- Carries the front 2.4 m of a carriage's left guide rail on a welded bed. Datum: the rail's front end and centreline.
- Below: a steel tube 100 mm wide, its centreline 12 mm inboard.
- Rail: 23 mm wide, base 20 mm above the tube, M6 screws at 30 mm and then every 180 mm. It must be located in height and sideways. Guide blocks pass 5.5 mm above its base.
- The next support butts on at 2390 mm.
- A limit dog, 16 mm wide, lies 40 mm inboard at the rail's base height, with M6 screws at 280 and 310 mm.
- A stop shelf is welded on 54 mm inboard, its top level with the rail's base.
- Load: 1.8 kN from the carriage.
- The mill takes 2440 mm in one setting.
- 150 a year.

The rail needs a true seat on a bed that welding will distort. So the pad is plain S235 flat bar, sawn to 2400 mm and welded on, and its seats are milled afterwards. That length fits one 2440 mm setting. It starts 10 mm ahead of the rail and ends at the next support.

Milling leaves a land 3 mm high and 18.5 mm wide. Its outer side stands 11.5 mm from the rail's centreline, so the rail is pushed against it and needs no other alignment. Guide blocks clear the land by 2.5 mm. The inboard seat, at the same 20 mm height, takes the limit dog.

Fourteen M6 threads hold the rail and two hold the dog, all through the full 20 mm. The bar is 80 mm wide: it reaches the stop shelf inboard and runs 14.5 mm past the rail outboard.

CAD program (build123d, mm):

```python
"""Front feed rail pad.

x = 0 is the middle of the bed, y = 0 the middle of the whole rail, with +y to the rear, and z = 0 the top of the tube.
The rail's front end and centreline, the brief's datum, lie at y = -3540 and x = -272.
"""

from build123d import *

UP = (0, 0, 1)
DOWN = (0, 0, -1)


def both(half, mid=0):
    return (mid - half, mid + half)


def row(count, pitch, mid=0):
    return [mid + pitch * (k - (count - 1) / 2) for k in range(count)]


def grid(xs, ys, zs):
    xs, ys, zs = (v if isinstance(v, (list, tuple)) else [v] for v in (xs, ys, zs))
    return [(x, y, z) for x in xs for y in ys for z in zs]


RAIL_W = 23
RAIL_PITCH = 180  # every third hole of the 60 mm pitch
SHOULDER = 3  # rails and racks of both beds are pushed against lands this high
RACK_HOLE = 8
RACK_PITCH = 125
DOG_LEAD = 5
DOG_SCREWS = grid(0, (105, 135), 0)
PAD_T = 20
FEED_PAD = (218, 298)
FEED_PAD_ENDS = (-3550, -1150, 1150, 3550)
FEED_RAIL_X = 272
FEED_RACK_X = 242
FEED_RAIL_HOLES, FEED_RACK_HOLES = row(40, RAIL_PITCH), row(56, RACK_PITCH)
FEED_RANGE = (-6240, 0)  # the carriage's travel, from its rearmost place
FEED_DOG_Y = DOG_LEAD - FEED_RANGE[0] / 2
FEED_SENSOR_X = -232


def aim(point, way=UP):
    return Plane(point, z_dir=way).location


def seen_at(place, points):
    return [tuple((place * Pos(p)).position) for p in points]


def block(xs, ys, zs, mode=Mode.ADD):
    with Locations(tuple(sum(v) / 2 for v in (xs, ys, zs))):
        Box(*(abs(b - a) for a, b in (xs, ys, zs)), mode=mode)


def pegs(points, way, d, length, mode=Mode.ADD):
    with Locations(*[aim(p, way) for p in points]):
        Cylinder(d / 2, length, align=(Align.CENTER, Align.CENTER, Align.MIN), mode=mode)


def holes(points, face, d, depth):
    """Holes into a face that looks the given way."""
    pegs(points, -Vector(face), d, depth, Mode.SUBTRACT)


def outward(x, ys, z):
    """Two places at the ends of an axis, whose y looks away from its middle."""
    return [Pos(x, ys[0], z) * Rot(0, 0, 180), Pos(x, ys[1], z)]


def seen_at_all(places, points):
    return [p for place in places for p in seen_at(place, points)]


def pad(xs, ys, seats, threads):
    """One bar of a row, in x from the middle of its bed. The seats of a bed are all milled when it has been welded and stress relieved."""
    with BuildPart() as part:
        block(xs, ys, (0, PAD_T + SHOULDER))
        for seat in seats:
            block(seat, ys, (PAD_T, PAD_T + SHOULDER), Mode.SUBTRACT)
        for m, points in threads.items():
            holes([(x, y, 0) for x, y, z in points if min(ys) < y < max(ys)], DOWN, m, PAD_T + SHOULDER)
    return part.part


FEED_DOG_PLACES = outward(FEED_SENSOR_X, both(FEED_DOG_Y), 0)


def feed_seats(side):
    """From both edges of the left or right pad to its land."""
    return [(side * edge, side * land) for edge, land in zip(FEED_PAD, (FEED_RACK_X, FEED_RAIL_X - RAIL_W / 2))]


side = -1
k = 0

beside = grid(FEED_RACK_X - RACK_HOLE, FEED_RACK_HOLES, 0) if side > 0 else seen_at_all(FEED_DOG_PLACES, DOG_SCREWS)

result = pad([side * x for x in FEED_PAD], FEED_PAD_ENDS[k:k + 2], feed_seats(side), {6: grid(side * FEED_RAIL_X, FEED_RAIL_HOLES, 0) + beside})
```
